A toy figure's head is split at the ears, and this is the rear half. Take the seam plane as y = 0 (rearward positive) and the underside of the head, on its axis, as z = 0; all in mm.

At the seam the head is 66 wide at z 26 to 33 and 63.5 high, with half an ear each side at z 30. The face half has screw bosses at x ±12, z 12 that end 9 in front of the seam, for 2.3 x 8 tapping screws driven from behind. It also has 2.05 holes at x ±18, z 52.5.

The neck is an oval post, 17 x 12.5, on the axis, rounded by 0.8 at both roots. It ends in a flange of 22 x 17.5 whose underside is at z 3 at the rear edge and, by its draft, at z 2.91 at the seam; the closed head must neither lift off nor turn. The figure's shoulders, under the head, are at z -0.1 at the seam and lower behind it. A 6 mm peg from the helmet enters the top on the same axis.

The head sits high on a toy that must not tip, and it may fall 0.9 m.

Low mass comes first here, so the shell is ABS, moulded with a 1.25 mm wall, and the mould pulls straight back from the seam.

The neck is held by shape alone. Half of an oval hole, 17.2 x 12.7 mm, closes round it under the flange. The collar there is 2.82 mm high at the seam, and its draft lifts its top to 2.97 mm under the flange's rear edge. That leaves 0.09 mm below the flange at the seam but only 0.03 mm at the rear. The head can also sink by at least 0.1 mm before it meets the shoulders, so the collar has at least 0.03 + 0.1 = 0.13 mm of play between them and the flange. A scatter of 0.05 mm on the collar's height and as much on the neck's takes 0.1 mm of that: the head then sits a little lower, and still closes. The oval stops the head from turning, and bevels at both ends of the hole clear the neck's roots.

Two tubes of 7.3 mm run from the back to 9 mm past the seam, where they meet the face's bosses. Their wells are 4.6 mm wide and leave 1.8 mm under each screw head, so 6.2 mm of an 8 mm screw bites.

Two pins, 1.9 mm thick and 3 mm long, line up the upper part of the seam, far from the screws. Half of a 6.25 mm hole at the top takes the helmet's peg.

CAD program (CadQuery, mm):

```python
"""Head back."""

import math
import cadquery as cq

HEAD_WALL = 1.25
DRAFT = 0.6  # degrees, on ribs and bosses
SLOPE = math.tan(math.radians(DRAFT))
SIDES = (1, -1)
CLEAR_D = 2.5
WELL_D = 4.6
TUBE_D = 7.3
SEAT = 1.8  # what a screw's head bears on
NECK = (17, 12.5)
NECK_PLAY = 0.1
NECK_FLANGE = (22, 17.5)
COLLAR_H = 2.8
HEAD_FULL = 2.3
HEAD = [(0, 0, 7.5, 6, 8), (1.5, 0, 14.5, 12, 15), (5, 0, 21.6, 19, 22.5), (11.2, 0, 28.3, 24.8, 29), (18.4, 0, 31.9, 27.6, 32.5), (26, 0, 33.2, 28.3, 34), (33, 0, 33.1, 27.8, 34),
        (40, 0, 31.8, 26.4, 33), (47, 0, 28.8, 23.6, 30.5), (54, 0, 23.3, 19, 26), (60, 0, 16, 12, 19), (63.5, 0, 8, 5.5, 9.5)]
EAR_AT, EAR = (31.7, 30), (4.6, 8.5, 2.5, 5.6)  # half width, depth in front, depth behind, half height
HEAD_SCREW, HEAD_TUBE, HEAD_PIN = (12, 12), 9, (18, 52.5)
PEG_D = 6


def post_y(x, z, d, root, tip):
    """A round boss or well from root to tip in y, d across at its tip."""
    length = abs(tip - root)
    return cq.Solid.makeCone(d / 2 + length * SLOPE, d / 2, length, cq.Vector(x, root, z), cq.Vector(0, tip - root, 0))


def block_y(x, z, w, h, root, tip, draft=1):
    """A drafted block from root forward to tip in y, w by h at its tip."""
    grow = 2 * (root - tip) * math.tan(math.radians(draft))
    return cq.Workplane("XZ", origin=(x, root, z)).rect(w + grow, h + grow).extrude(root - tip, taper=draft)


def loop(points):
    """A smooth closed curve through evenly counted points."""
    edge = cq.Edge.makeSpline([cq.Vector(*p) for p in points], periodic=True, parameters=list(range(len(points) + 1)))
    return cq.Wire.assembleEdges([edge])


def oval(half, front, back, full=2, count=20):
    """Points round a section, starting at the front. full: 2 is an ellipse, more is squarer."""
    for k in range(count):
        s, c = -math.sin(2 * math.pi * k / count), -math.cos(2 * math.pi * k / count)
        r = (abs(s) ** full + abs(c) ** full) ** (-1 / full)
        yield half * r * s, (back if c > 0 else front) * r * c


def grown(rows, by):
    """The rows of a skin that lies so far outside (or inside) the given one."""
    out = []
    for k, (z, x, *sizes) in enumerate(rows):
        a, b = rows[max(k - 1, 0)], rows[min(k + 1, len(rows) - 1)]
        lean = math.atan2(b[2] - a[2], b[0] - a[0])
        out.append((z - by * math.sin(lean), x, *(s + by * math.cos(lean) for s in sizes)))
    return out


def sculpted(rows, lift=0, full=2):
    """A smooth upright solid through rows; its flat ends have draft away from the seam."""
    leans = [2 * SLOPE, *[0] * (len(rows) - 2), -2 * SLOPE]
    return cq.Solid.makeLoft([loop([(x + u, v, z + lift + lean * v) for u, v in oval(*sizes, full)]) for lean, (z, x, *sizes) in zip(leans, rows)])


def egg(x, z, half, front, back, high):
    """A small rounded lump: here an ear, or the room in it."""
    return sculpted([(high * math.sin(t), x, *(s * math.cos(t) for s in (half, front, back))) for t in map(math.radians, (-75, -50, -25, 0, 25, 50, 75))], lift=z)


def head_skin(by=0):
    return cq.Workplane(obj=sculpted(grown(HEAD, by), full=HEAD_FULL))


def head_half():
    """The plain shell behind the seam, and the room in it."""
    half, front, back, high = EAR
    shell, room = head_skin(), head_skin(-HEAD_WALL)
    for s in SIDES:
        shell = shell.union(egg(s * EAR_AT[0], EAR_AT[1], *EAR))
        room = room.union(egg(s * (EAR_AT[0] - 1.6), EAR_AT[1], half - 1.4, front - 4, back - 1.2, high - 2.2))
    shell = shell.intersect(cq.Workplane("XY", origin=(0, 0, -5)).box(100, 50, 80, centered=(True, False, False)))
    room = room.cut(block_y(0, 0, 2 * NECK_FLANGE[0], 2 * COLLAR_H, 22, -1))  # the collar under the neck's flange
    return shell, room


def neck_hole():
    """The hole in the head's collar, bevelled at both ends to clear the neck's roots"""
    sections = []
    for z, by in ((-0.5, 1.1), (0.6, 0), (COLLAR_H - 0.5, 0), (COLLAR_H + 0.6, 1.1)):
        length, width = (size + 2 * (NECK_PLAY + by) for size in NECK)
        sections.append(cq.Workplane("XY", origin=(0, 0, z)).slot2D(length, width).val())
    return cq.Solid.makeLoft(sections, True)


shell, room = head_half()
(x, z), (pin_x, pin_z) = HEAD_SCREW, HEAD_PIN

hollow = room
for s in SIDES:
    hollow = hollow.cut(post_y(s * x, z, TUBE_D, 35, -HEAD_TUBE))
    hollow = hollow.cut(post_y(s * pin_x, pin_z, 3.6, 25, 0))

# halves of the holes for the neck and for the helmet's peg
peg_hole = cq.Workplane("XY", origin=(0, 0, HEAD[-1][0] - 5)).circle((PEG_D + 0.25) / 2).extrude(6)
back = shell.cut(hollow).cut(neck_hole()).cut(peg_hole)

for s in SIDES:  # screw wells and pins
    back = back.union(post_y(s * x, z, TUBE_D, 0, -HEAD_TUBE))
    back = back.cut(post_y(s * x, z, WELL_D, 35, SEAT - HEAD_TUBE))
    back = back.cut(cq.Workplane("XZ", origin=(s * x, 0, z)).circle(CLEAR_D / 2).extrude(HEAD_TUBE))
    back = back.union(post_y(s * pin_x, pin_z, 1.9, 0, -3))

result = back
```
